- Needed: the piece that joins a robot's forearm to its first wrist joint.
- Datum: the end of the joint's neck, 89 mm in diameter. The neck has a socket of 80 mm diameter, 11.5 mm deep. Eight radial M3 countersunk holes lie 4.5 mm inside the datum, from 22.5°. The socket's floor has a hole for a 4 mm pin at 100° on a 72 mm circle.
- The forearm ends in a flange of 82.96 mm diameter, 6 mm thick, whose face lies 7.9 mm outside the datum. It has eight 4.5 mm holes on a 73 mm circle from 0°, and a hole for a 4 mm pin at 22.5°.
- Up to 70 N m of bending or twist.
- A harness passes through the middle; the forearm's bore is 49 mm.
- Outside no wider than 100 mm.
- 500 a year, in workshops.

Two round interfaces on one axis make this a turned part. 6061 bar is strong enough: 70 N m of bending puts 4 × 70 / (8 × 0.08) = 440 N on the most loaded radial screw.

A spigot of 79.96 mm enters the neck and bears on the socket's floor. The outer shoulder stops 0.2 mm short of the neck's end, so only one face decides the alignment. On the other side, a recess of 83 mm, 6 mm deep, takes the forearm's flange and hides it behind a 5 mm rim. The outside is 93 mm, with a rounded edge.

Between the two faces stands a solid ring 19.4 mm thick with a 50 mm bore. It holds the M4 threads, 9.5 mm deep, and the radial M3 threads, 7 mm deep. The two sets lie 22.5° apart, so metal stays between them.

Each face has a pin hole reamed 0.02 mm under size. Both pins stay in the collar when the joint is taken off.

CAD program (build123d, mm):

```python
"""Collar."""

import math
from collections import namedtuple
from dataclasses import dataclass
from build123d import *

WRIST_OFFSET = 117.6
SEAM = 0.5  # running gap between two links
FIT = 0.04  # play of a pilot or a bonded seat, off the shaft
DOWEL_GRIP = 0.02  # a dowel's tight hole is reamed so much under
LEAD = 0.5  # lead-in chamfer
EDGE = 0.4  # cut edges that a hand meets are broken
LIGHT_WALL = 4
PITCH = {3: 0.5, 4: 0.7, 5: 0.8, 6: 1, 8: 1.25}
CLEARANCE = {3: 3.4, 4: 4.5, 5: 5.5, 6: 6.6, 8: 9}
REAMING = 0.1  # left on the diameter for a reamer
SUNK_HEAD = 2.24  # ISO 10642 head, in screw diameters
Holes = namedtuple("Holes", "kind d pcd angles depth")


def around(count, first=0):
    return tuple(first + 360 * k / count for k in range(count))


def polar(radius, angle):
    return radius * math.cos(math.radians(angle)), radius * math.sin(math.radians(angle))


def spots(holes):
    return [polar(holes.pcd / 2, angle) for angle in holes.angles]


def tight(holes):
    """The hole that a dowel is pressed into."""
    return holes._replace(d=holes.d - DOWEL_GRIP)


PLATE_T = 4
WAVE_HUB, NOSE_L = 11, 3
STACK_END = 61
WINDING_GAP = 0.5
PILOT_Z = 65
SEAT_END = 67
BRAKE_Z = 73
LOWER_PILLAR = 20
BOARD_T = 1.6
READER_Z = BRAKE_Z + LOWER_PILLAR
TUBE_SEAL_BACK = 3  # inside the shaft's nose, so that the lip runs on the tube's hard land, 4 or more from its bonded seat
PILLAR_ANGLES, RIB_ANGLES = around(3, 60), around(4, 45)
MOTOR_ANGLE, TUBE_ANGLE, ENCODER_ANGLE, BRAKE_ANGLE = 150, 208, 244, 274  # the ways that their leads take
BOARD_BORE = 16
BOARD_RIM = 3
PLUG_INSET = 7
DOWEL_IN = 4.5
KEY_PIN_D, KEY_PIN_L, KEY_PIN_ANGLE = 2, 10, MOTOR_ANGLE + 180  # a spring pin, half in the housing and half in the stator's notch, turns the leads to their slot
CHANNEL_H = 5.5
Plug = namedtuple("Plug", "r angle width depth height entry pegs x", defaults=(0, (), 0))
UPRIGHT = (7.4, 17)
HARNESS_W, MOTOR_W, ENCODER_SIZE, BRAKE_SIZE = 15.6, 12.6, (13.2, 4.2, 7.3), (5.9, 4.5, 8)


@dataclass(frozen=True)
class Rear:
    """Motor shaft, brake, encoder reader and drive board; the three arm joints share one set of sizes, the wrist another."""
    name: str
    setback: float
    wave_end: float
    plate_z: float
    stack: float
    brake_d: float
    brake_pcd: float
    pillar_pcd: float
    upper_pillar: float
    board_d: float
    harness_plug: Plug
    neck_angle: float
    motor_plug: Plug

    wave_z = property(lambda s: s.wave_end - WAVE_HUB)
    nose_z = property(lambda s: s.wave_z - NOSE_L)
    tube_seal_z = property(lambda s: s.nose_z + TUBE_SEAL_BACK)
    slot_x = property(lambda s: s.brake_d / 2 - CHANNEL_H + 1)
    stack_z = property(lambda s: STACK_END - s.stack)
    board_z = property(lambda s: READER_Z + BOARD_T + s.upper_pillar)
    brake_holes = property(lambda s: Holes("tap", 3, s.brake_pcd, around(3, 90), BRAKE_Z - PILOT_Z))
    pillar_holes = property(lambda s: Holes("tap", 3, s.pillar_pcd, PILLAR_ANGLES, BRAKE_Z - PILOT_Z))
    neck_plug = property(lambda s: s.harness_plug._replace(angle=s.neck_angle, x=(s.board_d - BOARD_BORE) / 2 - BOARD_RIM))
    encoder_plug = property(lambda s: Plug(s.board_d / 2 - PLUG_INSET, ENCODER_ANGLE, *ENCODER_SIZE))
    brake_plug = property(lambda s: Plug(s.board_d / 2 - PLUG_INSET, BRAKE_ANGLE, *BRAKE_SIZE))
    plugs = property(lambda s: (s.harness_plug, s.neck_plug, s.motor_plug, s.encoder_plug, s.brake_plug))


WRIST = Rear("wrist", setback=0, wave_end=10, plate_z=21.5, stack=13, brake_d=56, brake_pcd=49, pillar_pcd=64, upper_pillar=25, board_d=72,
             harness_plug=Plug(15, TUBE_ANGLE, HARNESS_W, *UPRIGHT), neck_angle=242, motor_plug=Plug(20, MOTOR_ANGLE, MOTOR_W, *UPRIGHT))


@dataclass(frozen=True)
class Size:
    """One size of joint."""
    name: str
    d: float
    length: float
    wall: float
    cap_h: float
    cap_holes: Holes
    rear_bore: float
    ring_d: float  # the reducer's ring that is screwed to the housing
    ring_w: float
    ring_holes: Holes
    dish: float  # how far the front plate's flange, and the gears with it, lie behind its hub
    brim_ring: float  # the O-ring between grease room and motor
    mesh_d: float
    spline_holes: Holes  # between the reducer and the output flange
    stator_d: float
    rotor_d: float
    overhang: float  # how far stator and magnets reach past the rotor's seat
    coils: int
    coil_bore: float  # inside and outside of the end turns
    coil_d: float
    lead_r: float  # where the motor's leads leave the winding
    lead_layers: int  # leads to a phase
    plate_pcd: float
    flange_d: float
    flange_z: float
    dowel: Holes
    rear: Rear

    plate_z = property(lambda s: s.rear.plate_z + s.dish)
    gear_end = property(lambda s: s.plate_z + s.rear.setback)
    shoulder_z = property(lambda s: s.gear_end + PLATE_T)
    floor_z = property(lambda s: s.shoulder_z + s.ring_holes.depth + UNDER_THREAD)
    stack = property(lambda s: s.rear.stack + s.overhang)
    motor_end = property(lambda s: STACK_END + s.overhang)
    stack_end = property(lambda s: s.motor_end + s.rear.setback)
    coil_room = property(lambda s: (s.coil_bore - 2 * WINDING_GAP, s.coil_d + 2 * WINDING_GAP))
    seat_end = property(lambda s: SEAT_END + s.rear.setback)
    lip_d = property(lambda s: s.stator_d - 4)
    plate_d = property(lambda s: s.rear_bore - 1)
    socket_depth = property(lambda s: -s.flange_z - SEAM)
    cap_top = property(lambda s: s.length + s.cap_h)
    plate_holes = property(lambda s: Holes("blind tap", 3, s.plate_pcd, RIB_ANGLES, 8))
    key_pin = property(lambda s: Holes("blind", KEY_PIN_D, s.stator_d + 0.2, (KEY_PIN_ANGLE,), KEY_PIN_L))


@dataclass(frozen=True)
class HatSize(Size):
    """With a hat-type unit: its flexspline and the outer ring of its bearing are held, and its circular spline turns."""
    hat_t: float  # the flexspline's brim
    spline_d: float
    o_ring: float

    ring_z = property(lambda s: s.gear_end - s.hat_t - s.ring_w)


SMALL = HatSize("small", d=93, length=112, wall=LIGHT_WALL, cap_h=41, cap_holes=Holes("blind tap", 3, 82, RIB_ANGLES, 9), rear_bore=76,
                ring_d=80, ring_w=15, ring_holes=Holes("blind tap", 3, 74, around(12), 10), dish=0, brim_ring=64, mesh_d=43, spline_holes=Holes("clear", 3, 54, around(16), 7),
                hat_t=3, spline_d=60, o_ring=45,  # size 17
                stator_d=60, rotor_d=38, overhang=0, coils=12, coil_bore=44.4, coil_d=55,
                lead_r=26, lead_layers=1, plate_pcd=67, flange_d=80, flange_z=-12, dowel=Holes("blind ream", 4, 72, (100,), DOWEL_IN), rear=WRIST)
Radial = namedtuple("Radial", "d angles back depth head_r")
WRIST_RADIAL = Radial(3, around(8, 22.5), 4.5, 7, 44.3)  # under the bands
Band = namedtuple("Band", "bore seat_d d width")  # moulded 2 % under its seat
WRIST_BAND = Band(87.2, 89, 93, 9)
Housing = namedtuple("Housing", "size neck_z neck_l root_d neck_d bore_d socket_d socket_depth ledge dowel holes radial band mark barrel_mark", defaults=(None,) * 5)
WRIST_HOUSING = Housing(SMALL, 56, WRIST_OFFSET - 56 - SEAM, 89, 92, 63, SMALL.flange_d, SMALL.socket_depth, 17, SMALL.dowel, radial=WRIST_RADIAL, band=WRIST_BAND, mark=270, barrel_mark=270)
UNDER_THREAD = 4.5
FORE_T1 = 6
FORE_FLANGE = 83
COLLAR_END = 75  # from the first wrist joint's axis
COLLAR_H = COLLAR_END - WRIST_HOUSING.neck_l
COLLAR_HOLES, COLLAR_BORE = Holes("blind tap", 4, 73, around(8), 9.5), 50
COLLAR_DOWEL = Holes("blind ream", 4, 73, (22.5,), DOWEL_IN)
CAP_EDGE = 2
HIGH = (Align.CENTER, Align.CENTER, Align.MAX)


def profile(corners, plane=Plane.XZ):
    """Half section of a round piece. A corner is (r, z), or (r, z, c) with a chamfer c or, if negative, a radius."""
    with BuildSketch(plane) as sketch:
        with BuildLine():
            Polyline(*[corner[:2] for corner in corners], close=True)
        make_face()
        for r, z, size in (corner for corner in corners if len(corner) == 3):
            vertex = sketch.vertices().sort_by_distance((r, z, 0))[0]
            chamfer(vertex, size) if size > 0 else fillet(vertex, -size)
    return sketch.sketch


def seats(holes, z=0, up=True):
    """A place at each hole, on a face that looks up or down."""
    return [Location((x, y, z), (0 if up else 180, 0, 0)) for x, y in spots(holes)]


def outward(radius, z, angles):
    """Places round a cylinder that look away from its axis."""
    return [Rot(0, 0, angle) * Location((radius, 0, z), (0, 90, 0)) for angle in angles]


def drill_at(places, kind, d, depth):
    """Holes of one kind in the part that is being built."""
    with Locations(*places):
        if kind == "sunk":
            CounterSinkHole(CLEARANCE[d] / 2, SUNK_HEAD * d / 2, depth, 90)
        else:
            Cylinder((CLEARANCE[d] if kind == "clear" else d) / 2, depth, align=HIGH, mode=Mode.SUBTRACT)
        if kind == "blind":
            with Locations((0, 0, -depth)):  # the point of the drill
                Cone(0, d / 2, 0.3 * d, align=HIGH, mode=Mode.SUBTRACT)
        if kind == "blind tap":
            Cylinder((d - PITCH[d]) / 2, depth + 2 * PITCH[d], align=HIGH, mode=Mode.SUBTRACT)
        if kind == "blind ream":
            pilot_r = round(d - REAMING, 1) / 2
            Cylinder(pilot_r, depth + 0.6, align=HIGH, mode=Mode.SUBTRACT)
            with Locations((0, 0, -depth - 0.6)):  # the point of the drill
                Cone(0, pilot_r, 0.6 * pilot_r, align=HIGH, mode=Mode.SUBTRACT)


def drill(holes, z=0, up=True, face=Plane.XY):
    drill_at([face.location * seat for seat in seats(holes, z, up)], holes.kind, holes.d, holes.depth)


def collar_section():
    """z = 0 is the end of the wrist joint's neck; the forearm's flange lies in the recess."""
    spigot_r, end, floor = (SMALL.flange_d - FIT) / 2, -SMALL.socket_depth, COLLAR_H - FORE_T1
    return [(COLLAR_BORE / 2, end, 1), (spigot_r, end, LEAD), (spigot_r, 0.2), (SMALL.d / 2, 0.2, EDGE), (SMALL.d / 2, COLLAR_H, -CAP_EDGE),
            (FORE_FLANGE / 2, COLLAR_H, LEAD), (FORE_FLANGE / 2, floor), (COLLAR_BORE / 2, floor)]


def radial_threads(s, radial, neck_end):
    drill_at(outward(s.flange_d / 2, neck_end - radial.back, radial.angles), "blind tap", radial.d, radial.depth)


with BuildPart() as part:
    revolve(profile(collar_section()), Axis.Z)
    drill(COLLAR_HOLES, COLLAR_H - FORE_T1)
    drill(tight(COLLAR_DOWEL), COLLAR_H - FORE_T1)
    drill(tight(SMALL.dowel), -SMALL.socket_depth, up=False)
    radial_threads(SMALL, WRIST_RADIAL, 0)

result = part.part
```
